Inside a welded stainless bridge, a light beam runs from the front tube to the rear tube, whose facing sides are 550 mm apart, with its top flush with theirs. It steadies a slide bed above it, 155 mm from one end of the bed: an M6 screw comes up from below, 280 mm from the front end, and the bed can press there with 400 N, the weight of the loaded carriage. An upright 6 mm plate stands across its top 157 mm from the front and presses with up to 190 N, and a 20 mm square cross tube meets its side at 185 mm. Emptied baking trays pass lower down, to one side of it. With two per machine, the yearly need is 24.

This is a short beam with its ends against two flat faces, so sawn box tube welded in place is enough. I choose 304, 20 x 20 x 2 mm: it matches the cross tube, welds to the bridge and is closed to crumbs at both ends.

The length is 550 mm, cut square. One 6.6 mm hole goes through top and bottom, 280 mm from the front, for the screw.

The hole is also the weakest place. Taken as simply supported, the moment is 400 x 280 x 270 / 550 = 55 N m, and the upright plate adds 190 x 157 x 270 / 550 = 15 N m. With the hole taken out of both walls and the tube's rounded corners, the section modulus is about 510 mm³, so the stress is about 137 MPa against a yield of about 200. The welded ends reduce it further.

There is no sleeve round the screw, so it must be tightened gently or the walls will dish.

The part in FreeCAD (millimetres):

```python
"""Long tie, drawn on end: z runs from its front end to the rear, and y points down in the machine."""

import FreeCAD as App
import Part
from FreeCAD import Vector

Y = Vector(0, 1, 0)
CLEARANCE = {3: 3.4, 4: 4.5, 5: 5.5, 6: 6.6, 8: 9, 10: 11, 14: 15}

TUBE = 40
WALL = 2
BRIDGE_FRONT = -780
BRIDGE_L = 630
TIE = 20
SLIDE_Y = -460


def rounded_bar(w, h, radius, length):
    bar = Part.makeBox(w, h, length, Vector(-w / 2, -h / 2, 0))
    corners = [e for e in bar.Edges if e.BoundBox.ZLength > length / 2]
    return bar.makeFillet(radius, corners)


length = BRIDGE_L - 2 * TUBE
outside = rounded_bar(TIE, TIE, 1.5 * WALL, length)
inside = rounded_bar(TIE - 2 * WALL, TIE - 2 * WALL, 0.5 * WALL, length)
tube = outside.cut(inside)

hole = Part.makeCylinder(CLEARANCE[6] / 2, TIE, Vector(0, TIE / 2, SLIDE_Y - BRIDGE_FRONT - TUBE), -Y)

result = tube.cut(hole)
Part.show(result)
```
